In a microscope objective, a hand-turned collar must push a lens cell 1 mm forward over 60 degrees. This ring does the conversion.

Heights are from the barrel flange that it turns on, positive toward the nose. It runs on a 24.94 mm journal. A wave washer, in a gap that must be 1 mm, presses it to the flange with 13 N from a fixed face at +12. The collar has a 29 mm bore and locks to this ring by an M1.6 set screw at +9.2, tip radius 13.8, at −36° with the collar at zero.

A steel pin on the cell, 4.96 mm in diameter, stands at 180° and reaches radius 14.15. It cannot turn. Its centre goes from +4.5 to +5.5 as the ring turns counterclockwise, seen from the nose. A spring pushes it forward with 3.2 N, which must not turn the ring. The ring also stops the collar at both ends, against 0.3 N·m. It is greased; 1,500 a year.

Since the spring always pushes the pin forward, one cam face is enough, and a one-sided cam has no backlash. I cut it as a notch open to the rear face, so the ring simply drops over the pin at assembly.

The notch's floor is a helix of 6 mm lead, a slope of 4 degrees. On that slope the 3.2 N spring turns the ring with only 3 N·mm, far less than the friction under the 13 N washer, so it cannot drive the ring. The end walls stand 2.5 mm from the pin's centre at each end of the swing and act as the stops. Cam and walls are milled in one set-up, so the swing comes out right. About 3 mm of ring remains above the deepest point.

The ring is turned from C360 brass: 11 mm high to leave the washer its gap, 28.96 mm outside, 25.00 mm bore. A close 1.7 mm pocket keys the collar's screw. Under that pocket the bore is eased to 25.2 mm, so that tightening the screw cannot pinch the journal.

CAD program (FreeCAD, mm):

```python
"""Drive ring. Its rear face, which lies on the barrel flange, is at z = 0.

The heights named _Z are from the barrel's rear end, 17.5 behind that flange.
"""

from math import atan, cos, radians
import FreeCAD as App
import Part
from FreeCAD import Vector

RUN = 0.04
EDGE, CLEAR = 0.2, 0.2  # broken edges; play where nothing is centred
SWING = 60
STROKE = 1  # of the lens cell, toward the nose
LEAD = STROKE * 360 / SWING
FOLLOWER_Z = 22
FOLLOWER_AT = 180
SLOT_W = 5
JOURNAL_D = 25
JOURNAL_Z = 17.5
FOLLOWER_D = SLOT_W - RUN
FOLLOWER_L = 5
DRIVE_D, DRIVE_L, DRIVE_LAND = 29, 11, 8  # above its land the bore is eased under the set screw
CAM_R, RUN_IN = (JOURNAL_D + DRIVE_D) / 4, 3  # the cam's slope begins so many degrees before the follower
RUN_OUT = 15  # degrees that the notch's sweep runs on, past its upper end wall
CAM_SLOPE = atan(STROKE / (CAM_R * radians(SWING)))
CAM_RISE = LEAD * (RUN_IN + SWING) / 360
CAM_HIGH = FOLLOWER_Z + STROKE + FOLLOWER_D / 2 / cos(CAM_SLOPE) - JOURNAL_Z
CAM_LOW = CAM_HIGH - CAM_RISE
SMALL_SCREW = 1.6
SMALL_SCREW_L = 2.5
COLLAR_SCREW_Z = 26.7
COLLAR_SCREW_AT = -36
COLLAR_TIP_R = 13.8
COLLAR_TIP_PLAY = 0.1

ORIGIN, AXIS = Vector(0, 0, 0), Vector(0, 0, 1)


def broken(d, length):
    """A plain outside with both edges broken."""
    return [(d - 2 * EDGE, 0), (d, EDGE), (d, length - EDGE), (d - 2 * EDGE, length)]


def face_xz(points):
    """A face in the XZ plane, from its (x, z) corners."""
    corners = [Vector(x, 0, z) for x, z in points]
    return Part.Face(Part.makePolygon(corners + corners[:1]))


# outlines are (diameter, z)
DRIVE_OUT = broken(DRIVE_D - RUN, DRIVE_L)
DRIVE_IN = [
    (JOURNAL_D + 2 * EDGE, 0), (JOURNAL_D, EDGE), (JOURNAL_D, DRIVE_LAND),
    (JOURNAL_D + CLEAR, DRIVE_LAND + 0.5), (JOURNAL_D + CLEAR, DRIVE_L)]

ring = face_xz([(d / 2, z) for d, z in DRIVE_OUT + DRIVE_IN[::-1]]).revolve(ORIGIN, AXIS, 360)

# face cam: a notch in the rear face, with a helical floor; its end walls are the collar's stops
# the sweep begins RUN_IN early, below the flat at the low end
turn = 2 * RUN_IN + SWING + RUN_OUT
path = Part.makeHelix(LEAD, LEAD * turn / 360, CAM_R, 0, True)
floor = CAM_LOW - LEAD * RUN_IN / 360
r1, r2 = CAM_R - FOLLOWER_L / 2, CAM_R + FOLLOWER_L / 2
profile = face_xz([(r1, -CAM_LOW), (r2, -CAM_LOW), (r2, floor), (r1, floor)]).OuterWire
notch = path.makePipeShell([profile], True, True)
notch = notch.rotated(ORIGIN, AXIS, FOLLOWER_AT + 2 * RUN_IN)

# the high end: a flat at CAM_HIGH, and the end wall
high = Part.makeBox(DRIVE_D, DRIVE_D, 2 * CAM_HIGH, Vector(0, -SLOT_W / 2, -CAM_HIGH))
notch = notch.common(high.rotated(ORIGIN, AXIS, FOLLOWER_AT - SWING))
ring = ring.cut(notch)

# the low end: a flat at CAM_LOW, and the end wall
low = Part.makeBox(DRIVE_D, SLOT_W / 2, 2 * CAM_LOW, Vector(0, 0, -CAM_LOW))
ring = ring.cut(low.rotated(ORIGIN, AXIS, FOLLOWER_AT))

# keys the collar, and sets its height
tip = Part.makeCylinder(
    (SMALL_SCREW + COLLAR_TIP_PLAY) / 2, SMALL_SCREW_L,
    Vector(COLLAR_TIP_R, 0, COLLAR_SCREW_Z - JOURNAL_Z), Vector(1, 0, 0))
ring = ring.cut(tip.rotated(ORIGIN, AXIS, COLLAR_SCREW_AT))

result = ring.removeSplitter()
Part.show(result)
```
